The moving half of a hand-cranked dovetail slide, which shifts a microscope by −35 to +20 mm.

Datum: the middle of the sliding face; x along travel, z up.
- Below is the fixed body, 90 × 40 mm. Its 60° groove is 18 mm wide at the mouth between the running flanks and 5.8 mm deep; a gib presses from +y.
- A brass rack, 6 × 88 mm, fits under this part with its back at z −1. It has M3 threads at x ±40.8.
- The groove's floor has a slot at y 7, 4 mm wide and 2 mm deep, ending at x ±29. Something on this part must meet its ends.
- The body's −y side has a scale with 1 mm marks, to be read to 0.1 mm.
- On top go brackets with two or four M4 screws at x ±25, y ±14; they reach up to 6 mm in.
- Load: about 25 N, hung 100 mm to one side.
- 240 a year.

Dovetail, rack seat and bracket face must be parallel, so one block of 6061-T6 aluminium is milled to carry all three, then anodised.

The plate is 90 × 40 × 10 mm, as long as the body. The male dovetail is 5.5 mm deep, so it rides on the sliding face and clears the groove's floor by 0.3 mm. It widens to 24 mm, and the 2.5 N m from the offset load comes to about 100 N at its edges.

A groove 6.1 mm wide along the dovetail takes the rack. Two sunk M3 screws hold it from above, with 4 mm of metal under their heads.

An M3 screw at x 7.5, y 7 passes down into the body's slot. Placed there, it meets the ends at −35 and +20 mm, and it can be taken out to part the slide.

Four M4 threads go right through at x ±25, y ±14. The −y side has a vernier of ten 0.9 mm steps, which reads 0.1 mm.

The part in FreeCAD (millimetres):

```python
"""Rack table. The sliding face, the brief's z 0, is at z = 18 here; x and y are the same."""

import math
import FreeCAD as App
import Part
from FreeCAD import Vector

X, Z = Vector(1, 0, 0), Vector(0, 0, 1)
M3_CLEAR, M3_COUNTERBORE = 3.4, 6
SEAT = 4  # metal under a sunk screw's head
TICK_DEPTH = 0.2

SLIDE_L, SLIDE_W, SLIDE_HOLES = 90, 40, 14
DOVE_HALF = 9
DOVE_H = 5.5
DOVE_ANGLE = 60
DOVE_LAND = 0.3
DOVE_RELIEF = 0.3
DOVE_LEAN = 1 / math.tan(math.radians(DOVE_ANGLE))
VERNIER_PITCH = 0.9
RACK_SHOULDER = 18
RACK_SLIDE_H = 28
RACK_RANGE = (-35, 20)
RACK_TOP_X = 25
RACK_W = 6
RACK_BACK = 17
RACK_SCREW_X = 40.8
RACK_STOP, RACK_STOP_SEAT = Vector(-sum(RACK_RANGE) / 2, 7, 0), 20.7


def prism(points, way):
    """Extrudes the polygon through points along way."""
    return Part.Face(Part.makePolygon(points + points[:1])).extrude(way)


def block(x0, x1, y0, y1, z0, z1):
    return Part.makeBox(x1 - x0, y1 - y0, z1 - z0, Vector(x0, y0, z0))


def drilled(points, way, *steps):
    """Holes from points along way, in steps of (diameter, depth)."""
    return [Part.makeCylinder(d / 2, depth, p, way) for p in points for d, depth in steps]


def ticks(marks, y, edge, way):
    """V-shaped scale marks (x, length) on the side at y, running from the edge at that height up (1) or down (-1)."""
    return [prism([Vector(x - TICK_DEPTH, y, edge), Vector(x + TICK_DEPTH, y, edge), Vector(x, y + TICK_DEPTH, edge)],
                  Z * (way * length)) for x, length in marks]


VERNIER = [(k * VERNIER_PITCH, 3 if k % 5 == 0 else 2) for k in range(-5, 6)]  # reads 0.1 mm


def four(u, v):
    return [(a * u, b * v) for a in (-1, 1) for b in (-1, 1)]


def flank(depth):
    """Half the width of the dovetail at this distance from its root."""
    return DOVE_HALF + depth * DOVE_LEAN


def dovetail(root, way):
    """The male section (y, z), which stands on the height root and points up (1) or down (-1)."""
    land = DOVE_H - DOVE_LAND
    side = [(flank(0), root), (flank(land), root + way * land), (flank(land), root + way * DOVE_H)]
    return side + [(-y, z) for y, z in reversed(side)]


RACK_FLOOR = RACK_SHOULDER - DOVE_H - DOVE_RELIEF

half, side = SLIDE_L / 2, SLIDE_W / 2
part = block(-half, half, -side, side, RACK_SHOULDER, RACK_SLIDE_H)
part = part.fuse(prism([Vector(-half, y, z) for y, z in dovetail(RACK_SHOULDER, -1)], X * SLIDE_L)).removeSplitter()
part = part.cut(block(-half, half, -RACK_W / 2 - 0.05, RACK_W / 2 + 0.05, RACK_FLOOR, RACK_BACK))

holes = drilled([Vector(x, y, RACK_SLIDE_H) for x, y in four(RACK_TOP_X, SLIDE_HOLES)], -Z,
                (4, RACK_SLIDE_H - RACK_SHOULDER))
through = RACK_SLIDE_H - RACK_BACK
holes += drilled([Vector(s * RACK_SCREW_X, 0, RACK_SLIDE_H) for s in (-1, 1)], -Z,
                 (M3_COUNTERBORE, through - SEAT), (M3_CLEAR, through))
holes += drilled([RACK_STOP + Z * RACK_SLIDE_H], -Z,
                 (M3_COUNTERBORE, RACK_SLIDE_H - RACK_STOP_SEAT), (3, RACK_SLIDE_H - RACK_FLOOR))
for hole in holes:
    part = part.cut(hole)
part = part.cut(ticks(VERNIER, -side, RACK_SHOULDER, 1))

result = part.removeSplitter()
Part.show(result)
```
